This is the wall of a positioner's welded column that faces the work. A round pad welded to its front carries the tilting cradle.

Interfaces, as heights above the floor:
- top of the column's foot plate: 130.2 mm; underside of its top plate: 793.3 mm;
- tilt axis: 638 mm, on the column's middle;
- socket plate, 6.35 mm thick, welded on edge to the back of this wall: from 400 to 600 mm, and from 80 to 86.35 mm left of the middle, seen from the work.

The column is 374 mm wide; side plates 6.35 mm thick butt against the back of this wall. The pad is 270 mm across. After welding it is bored to 200 mm right through, and four M6 fixture screws on a 236 mm circle, at 45°, go through the pad and on through this wall.

Loads: 1.8 kN of weight, and 2,500 N·m of peak torque about the tilt axis. Two per positioner, 300 a year. It gets painted.

The wall carries torque in its own plane, which a flat plate does well. Along the pad's weld the peak torque gives 2,500,000 / (2π × 135²) = 22 N/mm, or 3.4 MPa in a 6.35 mm plate. The same plate as the sides is therefore ample, and one sheet serves both.

The outline is a rectangle, 374 x 663 mm, which covers the edges of the side plates and leaves a plain corner to weld.

The large hole is 212 mm across, 6 mm more all round than the pad's finished bore. The boring tool then cuts only the pad, even if welding has shifted it a little. Around the pad 20 mm of plate remains at the top for the weld. Four 9 mm holes let the M6 fixture screws through with room for the same shift. They are turned 30° clockwise from the brief's 45°, seen from the work. At 45° the lower left one, 83.4 mm from the middle and 554.6 mm above the floor, would lie right over the edge of the socket plate, which would block its screw. At 15°, 105°, 195° and 285°, counted anticlockwise from the right, the nearest clears the socket plate by 24 mm. The designers of the pad and of the fixture are asked to turn their four holes by the same 30°, since the screws only line up if all three agree.

Everything is a through cut in mild steel, so the laser finishes the piece, and nothing on it needs machining.

The part in CadQuery (millimetres):

```python
"""Column front."""

import cadquery as cq

TILT_HEIGHT = 638
T6 = 6.35
T13 = 12.7
T16 = 15.88
T25 = 25.4

RAIL_HEIGHT = 88.9
FRAME_TOP = T16 + RAIL_HEIGHT
COLUMN_X = 187
COLUMN_Y = 102.5
COLUMN_TOP = 806
COLUMN_FOOT, WALL_TOP = FRAME_TOP + T25, COLUMN_TOP - T13
TRUNNION_AT = (0, TILT_HEIGHT)
TRUNNION_BORE = 200
PAD_TOOLING = (236 / 2, 15, 360, 4)  # pad and fixture must be turned to match; at 45 degrees the socket plate would block a screw

front = (
    cq.Workplane("XZ", origin=(0, -COLUMN_Y, 0))
    .center(0, (COLUMN_FOOT + WALL_TOP) / 2)
    .rect(2 * COLUMN_X, WALL_TOP - COLUMN_FOOT)
    .extrude(-T6)
)
openings = (
    cq.Workplane("XZ", origin=(0, -COLUMN_Y, 0))
    .center(*TRUNNION_AT)
    .circle((TRUNNION_BORE + 12) / 2)
    .polarArray(*PAD_TOOLING)
    .circle(9 / 2)
    .extrude(-COLUMN_Y)
)

result = front.cut(openings)
```
